Datum, mm: x from centre line, y back from cabinet front, z above bench.
- Inner vessel of an incubator, at least 130 L, open in front; 95 % humidity, ethanol, 180 °C dry heat; no crevices.
- Room: x ±287, z 122 to 762, back to y = 521, with 15 of moving air all round.
- Front frame: opening 510.6 × 610.6 centred at z = 440; M4 threads at x = ±265, z = 240, 440, 640, on 1.5 spacers.
- Gasket: grips a 1 mm edge, 548 × 648, corner radius 99.
- Shelves: 497 wide, 440 deep, front at y = 16, six levels; 10 kg each, drawn 180 forward to load.
- Pan frame: two 21 mm eyes on the floor, x = 0, y = 116 and 424.
- Back fittings: 10 mm at (x 0, z 695) and (0, 440); 20 mm at (34, 686).
- Right wall: 38 mm rubber spigot at y = 320, z = 630.
- Supports: bar below at y = 380, z = 139; posts behind at (±200, 300).
- 1,500 a year.

No crevices means no seams, and 1,500 a year pays for press tools. So it is one drawing in 1 mm 304, made in stages, then trimmed, pierced and embossed.

Inside it measures 500 × 600 × 500 mm, about 147 L. Air gaps are 36 mm at the sides, 21 above, 17 below and 20 behind. Corners of 75 mm and a back radius of 30 mm suit both the draw and a cloth.

Each side wall has 24 beads, four to a level, with the levels 66 mm apart. Three carry the shelf and the fourth holds it down. They stand 5.8 mm in, so a centred shelf overlaps them by 4.3 mm, and by 2.8 mm when pushed fully to the other side. Their flanks slope at 35°, and the sheet thins there to 0.8 mm. The front beads' straight flanks begin at y = 48. A shelf drawn 180 mm has its middle at y = 56, so on the three lower beads alone it balances evenly loaded, but only by 8 mm, and empty by 5 mm, as its front edge is deeper than its rear one. 1 kg set down at its front edge, 212 mm ahead of the beads' support, would tip the 1.6 kg shelf, and at the top level it would tip out. So the fourth bead, of the same form, lies at y = 240, centred 32 mm above the other three, and holds down the shelf's rear, which is then at y = 276. It clears the shelf's 12 mm upturned sides by 4.5 mm, and by 1.6 mm when the shelf is pushed fully against that wall.

Two domes, 20 mm across and 4 high, locate the pan frame's eyes.

CAD program (build123d, mm):

```python
"""Chamber."""

from math import cos, radians, sin
from build123d import *

WIDTH = 680
MID = 440
SHEET = 1
HALF = WIDTH / 2
CLEAR4 = 4.6
MOUTH_W, MOUTH_H, CHAMBER_D, MOUTH_R = 500, 600, 500, 75
BACK_R, LIP_R, FLANGE = 30, 5, 24
SPACER = 1.5
FLANGE_FACE = SPACER + SHEET
FLOOR = MID - MOUTH_H / 2
BEAD_L, BEAD_W, BEAD_H, BEAD_SLOPE, BEAD_PITCH, BEAD_COUNT = 102, 18, 6, 35, (150, 66), (3, 6)
BEAD_Y, BEAD_Z = 240, 411
HOLD_DOWN = 32  # from a level's beads up to the one that keeps a drawn shelf from tipping
EMBOSS_RIM, EMBOSS_T = 3, 0.8  # the sheet stretches and thins where it is embossed
BOSS_Y, BOSS_D, BOSS_H = (116, 424), 20, 4
PORT_Y = 320
PORT_Z = 630
PORT_D = 40
PORT_WALL = 1.5
NOZZLE_THREAD = 10
SOCKET_D = 20
RING_T = 0.8


def front(x, y, z):
    return Plane((x, y, z), (1, 0, 0), (0, -1, 0)).location


def side(way, x, y, z):
    return Plane((x, y, z), (0, way, 0), (way, 0, 0)).location


NOZZLE, SENSOR, PROBE = (front(x, CHAMBER_D + SHEET + ring * RING_T, z) for x, z, ring in ((0, 695, 1), (34, 686, -1), (0, MID, -1)))
CHAMBER = front(0, -FLANGE_FACE, MID)
BEADS = [side(way, way * (MOUTH_W / 2 + SHEET), BEAD_Y, BEAD_Z) * place for way in (-1, 1) for place in GridLocations(*BEAD_PITCH, *BEAD_COUNT)]
BEADS += [side(way, way * (MOUTH_W / 2 + SHEET), BEAD_Y, BEAD_Z + HOLD_DOWN) * place for way in (-1, 1) for place in GridLocations(*BEAD_PITCH, 1, BEAD_COUNT[1])]
BOSSES = [Pos(0, y, FLOOR) for y in BOSS_Y]
PORT_ENDS = [side(-1, MOUTH_W / 2, PORT_Y, PORT_Z), side(1, HALF, PORT_Y, PORT_Z)]
CHAMBER_SCREWS = [front(x, -FLANGE_FACE, MID + dz) for x in (-265, 265) for dz in (-200, 0, 200)]
CHAMBER_HOLES = [(CHAMBER_SCREWS, CLEAR4), ([NOZZLE, PROBE], NOZZLE_THREAD + 0.2), ([SENSOR], SOCKET_D + 0.2)]


def pierce(places, d, length=16):
    with Locations(*places):
        Cylinder(d / 2, length, mode=Mode.SUBTRACT)


def dish(outline, depth, floor_r, lip_r, rim, t, taper=0):
    """A drawn shell that hangs under its rim at z = 0; outline(g) is its mouth, grown by g."""
    with BuildPart() as shell:
        for grow, mode in ((t, Mode.ADD), (0, Mode.SUBTRACT)):
            with BuildPart(mode=mode) as form:
                with BuildSketch(Plane.XY.offset(-grow)):
                    outline(grow * (1 - sin(radians(taper))) / cos(radians(taper)))
                extrude(amount=-depth, taper=taper)
                mouth = [edge.center() for edge in form.edges().group_by(Axis.Z)[-1]]
                with BuildSketch(Plane.XY.offset(-grow)):
                    outline(rim + t - grow)
                extrude(amount=t)
                fillet([e for e in form.edges() if any((e.center() - m).length < 0.01 for m in mouth)], lip_r - grow)
                fillet(form.edges().group_by(Axis.Z)[0], floor_r + grow)
    return shell.part


def mouth(grow, mode=Mode.ADD):
    RectangleRounded(MOUTH_W + 2 * grow, MOUTH_H + 2 * grow, MOUTH_R + grow, mode=mode)


def chamber_form(outline=mouth, rim=FLANGE):
    return dish(outline, CHAMBER_D + FLANGE_FACE, BACK_R, LIP_R, rim, SHEET)


def drawn_chamber(outline=mouth):
    with BuildPart() as chamber:
        with Locations(CHAMBER):
            add(chamber_form(outline))
        for places, d in CHAMBER_HOLES:
            pierce(places, d)
        pierce(PORT_ENDS[:1], PORT_D - 2 * PORT_WALL)
    return chamber.part


def bead_outline(grow):
    SlotOverall(BEAD_L + 2 * grow, BEAD_W + 2 * grow)


def floor_boss():
    crown = (BOSS_D ** 2 / 4 + BOSS_H ** 2) / (2 * BOSS_H)
    with BuildPart() as boss:
        with BuildSketch(Plane.XZ):
            Rectangle(BOSS_D + 2 * EMBOSS_RIM, SHEET, align=(Align.CENTER, Align.MAX))
            with Locations((0, BOSS_H - crown)):
                Circle(crown)
                Circle(crown - EMBOSS_T, mode=Mode.SUBTRACT)
            with Locations((0, -SHEET)):
                Rectangle(BOSS_D, BOSS_D, align=Align.MIN, mode=Mode.INTERSECT)
        revolve(axis=Axis.Z)
    return boss.part


bead, boss = dish(bead_outline, BEAD_H, 2.5, 4, EMBOSS_RIM + 1, EMBOSS_T, BEAD_SLOPE), floor_boss()
with BuildPart() as chamber:
    add(drawn_chamber())
    with BuildSketch(*BEADS):
        bead_outline(EMBOSS_RIM)
    with BuildSketch(*BOSSES):
        Circle(BOSS_D / 2 + 1)
    extrude(amount=-SHEET, mode=Mode.SUBTRACT)
    with Locations(*BEADS):
        add(bead)
    with Locations(*BOSSES):
        add(boss)

result = chamber.part
```
